This piece holds the motor that lifts a circuit board mill's head, and the moving end of its cable chain. The datum is the motor screw's axis at the motor's upper face, with x right, y rear and z up. The motor is 42 mm square and 28 mm long, with a 22 mm pilot and M3 threads on a 31 mm square; its screw points up. A vertical back plate at y -22 has M4 threads at x 36.5 and 59.5, z -4, and places for 5 mm dowels at z -13 below them. The chain's bracket lies at z -19.5, with M3 screws at x 35 and 43, y -2.6. A beam cover passes at z -29.5, and an arm comes down to z 5 above the motor; its leg passes in front of the mount at y -24, with a 4.5 mm radius in the inner corner. Thrust is 60 N, at times 120 N. An M3 earth terminal is needed too. Motor and mount must come off to the rear as one. Yearly: 100.

Room is short above and below the motor, so its plate must be thin and everything else hangs beside it. I mill the mount in one piece from 6061-T6, 32 mm high, which leaves 1.5 mm over the beam cover.

The plate on the motor's face is 4 mm thick and stays 1 mm below the arm's flat underside. At the arm's rounded corner, the plate's upper front edge as drawn has only 4.5 - √(2.5² + 3.5²) = 0.2 mm. That edge must get a 1 mm chamfer before the mount is made, which leaves 0.7 mm. The plate reaches out from a 5 mm web, 23 mm from the screw. At 120 N the bending stress there is 120 × 23 / (43 × 4² / 6) = 24 N/mm². Countersunk M3 screws keep its top flat.

An 11 mm rib lies against the back plate. Its M4 screws go in from behind, and its dowel holes run right through, so the mount slides off to the rear and returns to place. Beside the web, a shelf 8.5 mm thick carries the chain's bracket on two M3 threads. The earth terminal's thread is in the top of the rib. The motor's room is cut from below and the shelf from above.

CAD program (build123d, mm):

```python
"""Z motor mount. Hangs the Z motor over the beam cover and carries the chain's moving end.

The brief's datum lies at x -32, y 66, z 58 in this program; the axes point the same ways.
"""

import math
from functools import cache
from build123d import *

PLATE = 16
BLOCK_L = 82
THIN_PLATE = 10
LEG_X = 156
STEP_LEFT = 32
BEAM_Z = 180
BEAM_H = 58
COVER_T = 1.5
GANTRY_LUG_Y, GANTRY_LUG_Z = 270, 141  # an earth terminal on another part, clear of this one
LEG_OUT = LEG_X + PLATE / 2
LEFT_X = -LEG_OUT - STEP_LEFT
BEAM_TOP = BEAM_Z + BEAM_H / 2
COVER_TOP = BEAM_TOP + COVER_T
LINK = 20
LINK_H = 22.5
LINK_BEND = 30
CHAIN_RUNS = (6, 5, 4)
CHAIN_X = 17
CHAIN_Y = 305
CHAIN_TAB_HOLES = (17, 25)
CHAIN_FLOOR = COVER_TOP + THIN_PLATE
CHAIN_Z = CHAIN_FLOOR + LINK_H / 2
CHAIN_HEADINGS = [0] * CHAIN_RUNS[0] + [-LINK_BEND * (k + 1) for k in range(CHAIN_RUNS[1])] + [-180] * CHAIN_RUNS[2]
CHAIN_PINS = [(CHAIN_X + sum(LINK * math.cos(math.radians(a)) for a in CHAIN_HEADINGS[:k]),
               CHAIN_Y + sum(LINK * math.sin(math.radians(a)) for a in CHAIN_HEADINGS[:k]), CHAIN_Z) for k in range(len(CHAIN_HEADINGS) + 1)]
HEAD_X, HEAD_Y, HEAD_Z = 29, 167, 182
HALF = BLOCK_L / 2
BACK_REAR = 44
Z_SCREW_X = -32
Z_SCREW_Y = 66
Z_MOTOR_W, Z_MOTOR_L, Z_MOTOR_HOLES, Z_MOTOR_PILOT, Z_MOTOR_FACE, MOUNT_T = 42, 28, 31, 22, 58, 4  # NEMA 17
WASHER_T = 0.8
DRILL_POINT = 0.3
DOWEL_D = 5
PITCH = {3: 0.5, 4: 0.7, 5: 0.8, 6: 1}
CLEARANCE = {3: 3.4, 4: 4.5, 5: 5.5, 6: 6.6}
COUNTERBORE = {3: 6, 4: 7.5, 5: 9.5, 6: 11}
CAP = "ISO4762"
BUTTON = "ISO7380"
SUNK = "ISO10642"
SUNK_HEAD = 2.24
UP = (0, 0, 1)
RIGHT = (1, 0, 0)
LEFT = (-1, 0, 0)
BEHIND = (0, 1, 0)


def facing(way, *points):
    """Places at these points whose z axis points that way."""
    return [Plane(origin=p, z_dir=way).location for p in points]


def along_x(x, y, z):
    return Plane(origin=(x, y, z), x_dir=BEHIND, z_dir=RIGHT).location


def square(side, z=0):
    return [(i * side / 2, j * side / 2, z) for i in (-1, 1) for j in (-1, 1)]


HERE = Location()
CHAIN_START, CHAIN_FINISH = Pos(CHAIN_PINS[0]), Pos(CHAIN_PINS[-1]) * Rot(0, 0, 180)
HEAD = Pos(HEAD_X, HEAD_Y, HEAD_Z)
Z_MOTOR = HEAD * Pos(Z_SCREW_X, Z_SCREW_Y, Z_MOTOR_FACE)
BOND_LUGS = [HEAD * along_x(-HALF - WASHER_T, 9, 80) * Rot(0, 180, 0), HEAD * Pos(-3.5, 49.5, Z_MOTOR_FACE + MOUNT_T + WASHER_T) * Rot(0, 0, -90),
             Plane(origin=(LEFT_X - WASHER_T, GANTRY_LUG_Y, GANTRY_LUG_Z), x_dir=UP, z_dir=LEFT).location]


def at(place, spots):
    """These spots of the machine, as the piece that stands at place sees them."""
    return Locations(*(place.inverse() * spot for spot in spots))


def spun(profile):
    """The solid of an outline of (radius, z) about the z axis."""
    corners = [p for p, before in zip(profile, [None, *profile]) if p != before]
    return Solid.revolve(Face(Wire.make_polygon([(r, 0, z) for r, z in corners])), 360, Axis.Z)


def hole(*profile):
    """A round hole down from z = 0 at each current location, by (diameter, depth) along its wall."""
    add(spun([(0, -profile[0][1]), *((d / 2, -depth) for d, depth in profile), (0, -profile[-1][1])]), mode=Mode.SUBTRACT)


def plain(d, depth):
    hole((d, 0), (d, depth))


def tapped(size, reach):
    """A blind thread for a screw that goes in by reach."""
    thread, core = reach + 2 * PITCH[size], size - PITCH[size]
    hole((size, 0), (size, thread), (core, thread), (core, thread + 2 * PITCH[size]), (0, thread + 2 * PITCH[size] + DRILL_POINT * core))


def slab(x0, x1, y0, y1, z0, z1, mode=Mode.ADD):
    with Locations((x0, y0, z0)):
        Box(x1 - x0, y1 - y0, z1 - z0, align=Align.MIN, mode=mode)


def turned(*profile):
    """A round piece from its outline of (diameter, z)."""
    with BuildSketch(Plane.XZ) as half:
        Polygon(*((d / 2, z) for d, z in profile), align=None)
    revolve(half.sketch, Axis.Z)


def hexagon(flats, z0, z1, mode=Mode.ADD):
    with BuildSketch(Plane.XY.offset(z0)) as outline:
        RegularPolygon(flats / 2, 6, major_radius=False)
    extrude(outline.sketch, z1 - z0, mode=mode)


def corners(sketch, *points):
    """The sketch's vertices nearest to these points."""
    return [min(sketch.vertices(), key=lambda v: math.dist((v.X, v.Y), p)) for p in points]


@cache
def make_screw(kind, d, length):
    tip = 0.6 * PITCH[d]
    shank = [(0, -length), (d - 2 * tip, -length), (d, tip - length)]
    with BuildPart() as screw:
        if kind == CAP:
            head, top, key = {3: 5.5, 4: 7, 5: 8.5, 6: 10}[d], d, {3: 2.5, 4: 3, 5: 4, 6: 5}[d]
            turned(*shank, (d, 0), (head, 0), (head, 0.9 * d), (head - 0.2 * d, top), (0, top))
        elif kind == BUTTON:
            head, top, key = 1.9 * d, 0.55 * d, {3: 2, 4: 2.5}[d]
            with BuildSketch(Plane.XZ):
                with BuildLine():
                    Polyline((0.4 * d, top), (0, top), *((w / 2, z) for w, z in shank), (d / 2, 0), (head / 2, 0), (head / 2, 0.08 * d))
                    RadiusArc((head / 2, 0.08 * d), (0.4 * d, top), -1.1 * d)
                make_face()
            revolve(axis=Axis.Z)
        elif kind == SUNK:
            top, key = 0, {3: 2, 4: 2.5}[d]
            turned(*shank, (d, (1 - SUNK_HEAD) * d / 2), (SUNK_HEAD * d, 0), (0, 0))
        else:
            top, key = 0, d / 2
            turned(*shank, (d, 0), (0, 0))
        hexagon(key, top - 0.4 * d, top, Mode.SUBTRACT)
    return screw.part


class Screws:
    """A pattern of screws. spots lie on the face that they enter; grip is the thickness passed, sink the counterbore's depth."""

    def __init__(self, kind, size, length, grip, spots, sink=0, frames=(HERE,)):
        self.kind, self.size, self.length, self.grip, self.sink, self.own = kind, size, length, grip, sink, spots
        self.spots = [frame * spot for frame in frames for spot in spots]
        self.reach = length + sink - grip
        self.bought = f"{kind} M{size}x{length}"

    def seen(self, place, down=0):
        """The spots for the piece that stands at place; without a place, for a piece in the pattern's own frame."""
        return at(place or HERE, [spot * Pos(0, 0, -down) for spot in (self.spots if place else self.own)])

    def clear(self, place=None):
        d, head = CLEARANCE[self.size], SUNK_HEAD * self.size
        with self.seen(place):
            if self.kind == SUNK:
                hole((head, 0), (d, (head - d) / 2), (d, self.grip))
            elif self.sink:
                hole((COUNTERBORE[self.size], 0), (COUNTERBORE[self.size], self.sink), (d, self.sink), (d, self.grip))
            else:
                plain(d, self.grip)

    def tap(self, place=None, through=0):
        with self.seen(place, self.grip):
            plain(self.size, through) if through else tapped(self.size, self.reach)

    def threads(self, place=None):
        """The tapped holes of a bought unit."""
        spots = [(place or HERE).inverse() * spot for spot in (self.spots if place else self.own)]
        return [thread(spot, self.size, PITCH[self.size], -self.grip, -self.grip - self.reach - 1.5) for spot in spots]

    def copies(self):
        return [spot * Pos(0, 0, -self.sink) * make_screw(self.kind, self.size, self.length) for spot in self.spots]


def point(place, x=0, y=0, z=0):
    return [round(v, 3) for v in (place * Pos(x, y, z)).position]


def thread(place, d, pitch, z0, z1, male=False):
    return {"male": male, "d": d, "pitch": pitch, "from": point(place, z=z0), "to": point(place, z=z1)}


MOUNT_WALL, MOUNT_RIGHT, MOUNT_RIB = Z_SCREW_X + Z_MOTOR_W / 2 + 2, 33, 11
MOUNT_XS = (4.5, 27.5)
CHAIN_CHEEK = 3
CHAIN_SCREWS = Screws(BUTTON, 3, 8, CHAIN_CHEEK, [end * Pos(k * x, 0, CHAIN_CHEEK - LINK_H / 2) for end, k in ((CHAIN_START, -1), (CHAIN_FINISH, 1)) for x in CHAIN_TAB_HOLES])
MOUNT_SCREWS = Screws(CAP, 4, 16, MOUNT_RIB, facing(BEHIND, *((x, BACK_REAR + MOUNT_RIB, 54) for x in MOUNT_XS)), 4.2, [HEAD])
Z_MOTOR_SCREWS = Screws(SUNK, 3, 8, MOUNT_T, facing(UP, *square(Z_MOTOR_HOLES, MOUNT_T)), frames=[Z_MOTOR])
BOND_SCREWS = Screws(BUTTON, 3, 6, WASHER_T, BOND_LUGS)
MOUNT_DOWELS = [HEAD * spot for spot in facing(BEHIND, *((x, BACK_REAR, 45) for x in MOUNT_XS))]


def dowel_bores(place, dowels, thickness):
    """Dowel holes right through the rib, from its face on the back plate."""
    with at(place, [spot * Rot(180, 0, 0) for spot in dowels]):
        plain(DOWEL_D, thickness)


left, rear, low, top = Z_SCREW_X - Z_MOTOR_W / 2, Z_SCREW_Y + Z_MOTOR_W / 2, Z_MOTOR_FACE - Z_MOTOR_L, Z_MOTOR_FACE + MOUNT_T
rib, shelf = (MOUNT_WALL + 5, BACK_REAR + MOUNT_RIB), CHAIN_FLOOR - HEAD_Z
with BuildPart() as mount:
    with BuildSketch(Plane.XY.offset(low)):
        Polygon((left, BACK_REAR), (MOUNT_RIGHT, BACK_REAR), (MOUNT_RIGHT, rib[1]), (MOUNT_RIGHT - 24, rear), (left, rear), align=None)
    extrude(amount=top - low)
    slab(left, MOUNT_WALL, BACK_REAR, rear, low, Z_MOTOR_FACE, Mode.SUBTRACT)
    with BuildSketch(Plane.XY.offset(shelf)) as room:
        with Locations(rib):
            Rectangle(40, 40, align=Align.MIN)
        fillet(corners(room, rib), 4.5)
    extrude(amount=top - shelf, mode=Mode.SUBTRACT)
    with at(HEAD, [Z_MOTOR * Pos(0, 0, MOUNT_T)]):
        plain(Z_MOTOR_PILOT, MOUNT_T)
    Z_MOTOR_SCREWS.clear(HEAD)
    MOUNT_SCREWS.clear(HEAD)
    dowel_bores(HEAD, MOUNT_DOWELS, MOUNT_RIB)
    CHAIN_SCREWS.tap(HEAD, shelf - low)
    BOND_SCREWS.tap(HEAD)

result = mount.part
```
